- Ties the index and middle levers of a powered hand together, and takes the pull of the link that moves them.
- Datum: the middle lever's outer face. All distances run toward the index finger.
- Middle lever: 0 to 4 mm, 5 mm hole, steel C45. The post must be fixed here.
- Link: 3 mm thick, from 15.5 to 18.5 mm, 5 mm bore. It swings on the post and must not wander toward the middle lever.
- Index lever: 22 to 26 mm, 5 mm hole. It is slid on last and comes off for service.
- The post stands 13 mm from the fingers' pivot.
- Link force: up to 780 N. At worst one finger alone resists it.
- 400 a year; works under a soft glove.

The worst case is the middle finger resisting alone. The index lever then can't help, and the post is a cantilever from the middle lever's face: 780 N × 13 mm on a 5.03 mm root gives 10,140 / 12.5 = 810 MPa. Mild steel would bend, so the post is turned from 42CrMo4, which must be bought tempered to about 900 MPa yield. The margin is small and needs a test.

The middle lever's own 4 mm are too short a grip. In them alone the same pull would press the hole's edge with 780 × (6 × 13 + 4 × 4) / (5 × 4²) = 920 MPa, and C45 yields at 490 MPa at best, so the post would work loose. The grip is therefore 8 mm: the middle lever's designer is asked for a boss 4 mm high and 9 mm wide on its outer face, with the 5 mm hole right through it, and the post starts 4 mm outside that face. That leaves 780 × (6 × 13 + 4 × 8) / (5 × 8²) = 270 MPa. The index lever must stay plain: the same boss on it would reach down to 18 mm, into the link.

The first 8 mm, from -4 to 4 mm, are 5.03 mm thick, a drive fit in the middle lever and its boss. Then the post swells to 5.5 mm. At 15.3 mm this collar ends 0.2 mm short of the link, which it keeps from wandering toward the middle lever.

From there on the post is 4.97 mm, so link and index lever slide on. It ends at 26.8 mm with a 0.8 mm radius that leads the index lever on.

The part in build123d (millimetres):

```python
"""Cross post."""

from build123d import *

DRIVE = 0.03
RUN = 0.03
SCREW_Y = -12
FRAME_INSIDE, PLATE_T = 20, 2
RADIAL_Y = SCREW_Y - FRAME_INSIDE / 2
LEVER_GAP = 1
LEVER_SEAT = 5  # the post's hole in both finger levers and in the link, here called coupler
FINGER_T = 4
LEVER_BOSS = 4  # on the middle lever's outer face, where z is 0; it doubles the post's grip
FINGER_PITCH = 22
THUMB_HUB_T = 6
CHEEK_T = 2
LINING_T = 1
POST_D = 5.5
INDEX_Y = RADIAL_Y - PLATE_T - LEVER_GAP  # inner face of the index lever
MIDDLE_Y = INDEX_Y + FINGER_PITCH
CLUTCH_HALF = THUMB_HUB_T / 2 + LINING_T + CHEEK_T
COUPLER_Y = SCREW_Y - CLUTCH_HALF - 0.5


def half_section(corners):
    """Half the section of a turned piece. A corner is (diameter, z), and may add a chamfer or, negative, a radius."""
    with BuildSketch() as section:
        Polygon([(d / 2, z) for d, z, *_ in corners], align=None)
        for d, z, size in (c for c in corners if len(c) > 2):
            corner = section.vertices().sort_by_distance((d / 2, z, 0))[0]
            chamfer(corner, size) if size > 0 else fillet(corner, -size)
    return section.sketch


def turn(corners, mode=Mode.ADD):
    revolve(Plane.XZ * half_section(corners), Axis.Z, mode=mode)


POST_SHOULDER, POST_END = MIDDLE_Y - COUPLER_Y - 0.2, FINGER_PITCH + FINGER_T + 0.8
CROSS_POST = [(0, -LEVER_BOSS), (LEVER_SEAT + DRIVE, -LEVER_BOSS, 0.3), (LEVER_SEAT + DRIVE, FINGER_T), (POST_D, FINGER_T), (POST_D, POST_SHOULDER), (LEVER_SEAT - RUN, POST_SHOULDER),
              (LEVER_SEAT - RUN, POST_END, -0.8), (0, POST_END)]

with BuildPart() as post:
    turn(CROSS_POST)

result = post.part
```
